For clear speech, each side of a robot's body needs a closed enclosure behind a 52 mm square-framed loudspeaker, which has a 47 mm basket, screws on a 42 mm square and a depth of 32 mm. It stands on a deck (z 0, measured from the body's axis with y toward the speaker's side); screws of 2.9 mm come up through the deck at x ±27, y 82 and 106, and the speaker faces outward at y 132, z 84. The body's shell leaves a radius of 140 mm at the deck and more above, the next deck is at z 170, and frame posts 10 mm thick stand at x ±57, y 57. Two go in each robot, 40 a year, indoors.

An enclosure should leak as little air as possible, and each joint is a possible leak. Powder printing makes it in one piece, and the 48 mm speaker opening lets the loose powder out. PA12 is left unpainted, since nobody sees it.

The box is 66 x 56 x 116 mm with 2.5 mm walls, which encloses about 61 x 51 x 111 mm, or 0.34 litre. Its outer corners lie within 136 mm of the axis, inside the shell's 140, and its vertical edges are rounded by 4 mm.

Four posts inside, 10 mm high, take the deck's screws in blind 2.3 mm pilot holes, so no screw opens the box. Four bosses behind the front wall do the same for the speaker. The only other opening is a 4 mm hole in the top, near the inner wall, for the lead. The lead's two 1.5 mm wires alone would leave about 9 mm² of it open, and a speaker's frame screwed on dry would leak too. So before the box goes into the robot, the hole is filled round the wires, and a thin bead laid under the frame all round the opening, with neutral-cure silicone, which gives off no acid to corrode the speaker's tags. To change a speaker, the bead is cut with a thin blade and laid afresh.

The part in OpenSCAD (millimetres):

```openscad
// Speaker box. It stands on z = 0, on the left of the frame.

$fn = 96;
eps = 0.01;

PILOT = 2.3;  // for 2.9 tapping screws in nylon
YAW_BEARING = [100, 116, 8];
SPEAKER_CUT = 48;
SPEAKER_HOLES = 42;
YAW_BEARING_Z = 108;
YAW_TOP = YAW_BEARING_Z + YAW_BEARING[2];
OUTER_RING_T = 5;
LOWER_DECK_Z = YAW_TOP + OUTER_RING_T;
LOWER_DECK_T = 3;
LEAD_GROMMET_Y = 80;
SPEAKER_BOX = [66, 56, 116];
SPEAKER_BOX_Y = 104;
SPEAKER_BOX_WALL = 2.5;
SPEAKER_Z = 208;
SPEAKER_FEET = [[27, 82], [27, 106]];

wide = SPEAKER_BOX[0];
deep = SPEAKER_BOX[1];
high = SPEAKER_BOX[2];

module at_speaker_feet() {
    for (foot = SPEAKER_FEET, side = [1, -1])
        translate([side * foot[0], foot[1], 0])
            children();
}

// The speaker's place on the box, whose z points outward.
module at_speaker_seat() {
    translate([0, SPEAKER_BOX_Y + deep / 2, SPEAKER_Z - LOWER_DECK_Z - LOWER_DECK_T])
        rotate([-90, 0, 0])
            children();
}

module at_speaker_holes() {
    at_speaker_seat()
        for (x = [-1, 1], y = [-1, 1])
            translate([x * SPEAKER_HOLES / 2, y * SPEAKER_HOLES / 2, 0])
                children();
}

module shell() {
    translate([0, SPEAKER_BOX_Y, 0])
        difference() {
            linear_extrude(high)
                offset(r = 4)
                    square([wide - 8, deep - 8], center = true);
            translate([0, 0, high / 2])
                cube([for (size = SPEAKER_BOX) size - 2 * SPEAKER_BOX_WALL], center = true);
        }
}

difference() {
    union() {
        shell();
        at_speaker_feet()
            cylinder(r = 4, h = 10);
        at_speaker_holes()
            translate([0, 0, -9])
                cylinder(r = 3.5, h = 9);
    }

    at_speaker_feet()
        translate([0, 0, -eps])
            cylinder(d = PILOT, h = 8.5 + eps);
    at_speaker_holes()
        translate([0, 0, -7.5])
            cylinder(d = PILOT, h = 7.5 + eps);
    at_speaker_seat()
        translate([0, 0, -SPEAKER_BOX_WALL - eps])
            cylinder(d = SPEAKER_CUT, h = SPEAKER_BOX_WALL + 2 * eps);

    // the lead's hole, filled round the wires with silicone
    translate([0, LEAD_GROMMET_Y + 4, high - SPEAKER_BOX_WALL - eps])
        cylinder(r = 2, h = SPEAKER_BOX_WALL + 2 * eps);
}
```
